A drone's motor stands on a hollow aluminium box, open above and below. One design must close both faces, and the upper one carries the motor. Datum: the motor's axis, x outward along the arm.
- The box is 43 mm wide at x = ±38, narrows to 36 mm at the middle, and bulges to x = 40 at its outer end. It has M2.5 threads at x = ±34.5, y = ±17.5.
- The motor's base is 32 mm across. Its M3 threads lie on two crossed diagonals at 45°, one pair 25 mm apart and the other 19 mm.
- A clip 7 mm across sits in the middle of the motor's underside and must stay within reach.
- Three 2 mm leads pass from the motor into the box.
- Thrust is 12 N upward.
- With both faces closed, a 2.5 mm hex key must still reach the motor's screws.
- 2,400 a year.

Thrust lifts the plate at its middle while four corner screws hold it down. Taking it as a strip between the screws, the moment is 6 N x 27 mm = 160 N mm. Beside the shaft hole 27 mm of width is left, so at 2 mm thick the stress is about 9 MPa. Phenolic laminate carries that without trouble, and it is routed flat with no second operation.

The outline follows the box. It has two slots of 8 x 20 mm, at x = ±26, and the leads go down into the box by the inner one.

The upper and lower plates share one hole pattern. The motor holes are 3.3 mm, and a 2.5 mm key measures 2.9 mm over its corners. It therefore passes through the lower plate to the screw heads inside. A 9 mm hole in the middle leaves the shaft's clip within reach.

The model, in build123d:

```python
"""Motor plate. Closes the mount above and below."""

from math import cos, radians, sin
from build123d import *

CLEAR = {2: 2.3, 2.5: 2.8, 3: 3.3}
PLATE_T = 2
BOX_HALF_L = 38
BOX_HALF_W = 21.5
BOX_WAIST = 18
BOX_BULGE = 2
BOX_CORNER = 3
BOX_ROOM_R = (8, 13)
BOX_SCREWS = (69, 35)
PLATE_SLOT_X, PLATE_SLOT, SHAFT_HOLE_D = 26, (20, 8), 9
MOTOR_HOLES = [(s * r * cos(radians(a)), s * r * sin(radians(a))) for r, a in ((25 / 2, 45), (19 / 2, 135)) for s in (1, -1)]  # M3, pairs 25 and 19 apart


def grid(size):
    return [(sx * size[0] / 2, sy * size[1] / 2) for sx in (-1, 1) for sy in (-1, 1)]


def corners(sketch, test):
    return [v for v in sketch.vertices() if test(v.X, v.Y)]


def box_outline(wall=0, back=0):
    """The motor mount from above: hollow sides and a rounded outer end."""
    x0, x1, y = back - BOX_HALF_L, BOX_HALF_L - wall, BOX_HALF_W - wall
    with BuildSketch() as outline:
        with BuildLine():
            ThreePointArc((-BOX_HALF_L, -y), (0, wall - BOX_WAIST), (x1, -y))
            ThreePointArc((x1, -y), (x1 + BOX_BULGE, 0), (x1, y))
            ThreePointArc((x1, y), (0, BOX_WAIST - wall), (-BOX_HALF_L, y))
            Line((-BOX_HALF_L, y), (-BOX_HALF_L, -y))
        make_face()
        if back:
            split(bisect_by=Plane.YZ.offset(x0))
        fillet(corners(outline, lambda x, y: x < 0), BOX_ROOM_R[0] if wall else BOX_CORNER)
        fillet(corners(outline, lambda x, y: x > 0), BOX_ROOM_R[1] if wall else BOX_CORNER)
    return outline.sketch


with BuildPart() as plate:
    with BuildSketch():
        add(box_outline())
        with Locations((-PLATE_SLOT_X, 0), (PLATE_SLOT_X, 0)):
            RectangleRounded(PLATE_SLOT[1], PLATE_SLOT[0], 2.5, mode=Mode.SUBTRACT)
    extrude(amount=PLATE_T)
    with Locations(*grid(BOX_SCREWS)):
        Hole(CLEAR[2.5] / 2)
    with Locations(*MOTOR_HOLES):
        Hole(CLEAR[3] / 2)
    Hole(SHAFT_HOLE_D / 2)

result = plate.part
```
